Four of these posts carry a palletizing robot's pedestal, one under each corner of a top plate 860 mm square. Datum is the post's foot, which is welded to a 30 mm floor plate. A cap 30 mm thick is welded on at 1,541 mm; its screws stand at ±60 mm about the post's axis. Two adjacent sides each take two welded cross beams, all 160 mm wide: one 120 high with its middle at 490 mm, and one 220 high with its middle at 1,461 mm. Up the outer corner, between the other two sides, runs a welded fin 20 mm thick and 1,571 mm high, which tapers from 212 mm wide at the foot to 16 mm at the top. A hard stop of the arm puts up to 60 kN along one post, up or down, and 16 kN across its top. The hall is dry but gets splashed, and the frame is painted after welding. We need 1,600 a year.

The post needs flat sides for the beams, a full rim under the cap, and stiffness both ways. Square hollow section in S235 gives all three straight from the saw, with no shaping.

I take 200 × 200 × 8 with corner radii of 16. That leaves a flat of 168 mm, so a 160 mm beam lands wholly on it and can be welded along both edges. Sawn square at 1,541 mm, it needs no other work.

Along the post, 60 kN on about 5,980 mm² is 10 MPa. Across it, the free length between the beams is 801 mm. With both ends held, and without the fin's help, 16 kN bends it with 16 × 0.4 = 6.4 kN m, or about 18 MPa. That length gives by some 0.09 mm in bending and 0.05 mm in shear, and the 430 mm below the low beam by another 0.04 mm, so on rigid beams the top would shift by some 0.18 mm. The beams give too. With the next post pushed alike, 16 × 0.735 = 11.8 kN m turns the joint at the low beam by about 0.0004 rad, which adds some 0.3 mm, so the top shifts by about 0.5 mm. Strength would allow a thinner tube. I keep this section for stiffness, since any sway here shows enlarged at the end of the arm.

The part in CadQuery (millimetres):

```python
"""Post."""

import cadquery as cq

PEDESTAL_H = 1640
STOCK = 3  # milled off the 40 mm top plate

FLOOR_T = 30
POST_W = 200
TUBE_WALL = 8
TUBE_R = 16
TOP_T, SHIM_T, POST_CAP_T = 40 - STOCK, 2, 30
FRAME_H = PEDESTAL_H - FLOOR_T - TOP_T - SHIM_T
POST_L = FRAME_H - POST_CAP_T
width = POST_W
height = POST_W
wall = TUBE_WALL
radius = TUBE_R
length = POST_L

bore = (
    cq.Workplane("XY")
    .rect(width - 2 * wall, height - 2 * wall)
    .extrude(length)
    .edges("|Z")
    .fillet(radius - wall)
)

piece = (
    cq.Workplane("XY")
    .rect(width, height)
    .extrude(length)
    .edges("|Z")
    .fillet(radius)
    .cut(bore)
)

result = piece
```
